At the lower end of a pump shaft, one nut holds all the impellers. This part carries the nut's force to the lowest one. Depths count downward from the underside of that impeller's hub disc.

- **Hub disc:** 1.5 mm stainless sheet with a 16.1 mm bore. It needs support all round the shaft.
- **Shaft:** 16 mm across down to 4 mm depth, where it steps to an M10 end. A thread relief follows, and full thread starts at 7 mm and the shaft ends at 23 mm.
- **Nut:** M10 locking nut, 16 mm across flats and 11.4 mm high.
- **Force:** about 5 kN from the nut, plus 1.55 kN of impeller thrust.
- **Room:** water flows up past it into the impeller; stay within 36 mm diameter.
- **Motion:** turns with the shaft at 2,920 rpm, so it must sit centrally.
- **Yearly need:** 6,000, for water up to 90 °C.

A flat washer would land on the shaft's step, 4 mm short of the impeller, and clamp nothing. So this one is a cup that reaches up round the thick part of the shaft.

Its 16.1 mm bore is 5.5 mm deep. The shaft enters 4 mm, which centres the washer, and 1.5 mm stays free under the step. All the nut's force therefore reaches the impeller.

At 9 mm high, the washer puts the nut's face 2 mm past the start of the full thread. The nut then ends at 20.4 mm, with thread to spare.

The floor is 3.5 mm thick with a 10.5 mm hole for the thread. At the cup's wall it carries 6,550/(π × 16.1 × 3.5) = 37 MPa in shear. The rim is 24 mm across and spreads the force over 249 mm² of thin hub, or 26 MPa.

It is turned from stainless 304. Cup and upper face are cut in one chucking, so the impeller is clamped square. The lower edge has a 2 mm bevel.

CAD program (OpenSCAD, mm):

```openscad
// Clamp washer. z = 0 is the face that the nut bears on, and z counts upward;
// the underside of the impeller's hub disc lies on the rim at z = 9.

$fn = 96;

clamp_washer_d = 24;
clamp_washer_h = 9;
clamp_washer_bore = 10.5;
clamp_washer_floor = 3.5;
shaft_d = 16;
shaft_bore = shaft_d + 0.1;

clamp_washer_nose = [
    [clamp_washer_d / 2 - 2, 0],
    [clamp_washer_d / 2, 2]
];
clamp_washer_cup = [
    [shaft_bore / 2, clamp_washer_h],
    [shaft_bore / 2, clamp_washer_floor],
    [clamp_washer_bore / 2, clamp_washer_floor]
];

rotate_extrude()
    polygon(concat(
        [[clamp_washer_bore / 2, 0]],
        clamp_washer_nose,
        [[clamp_washer_d / 2, clamp_washer_h]],
        clamp_washer_cup
    ));
```
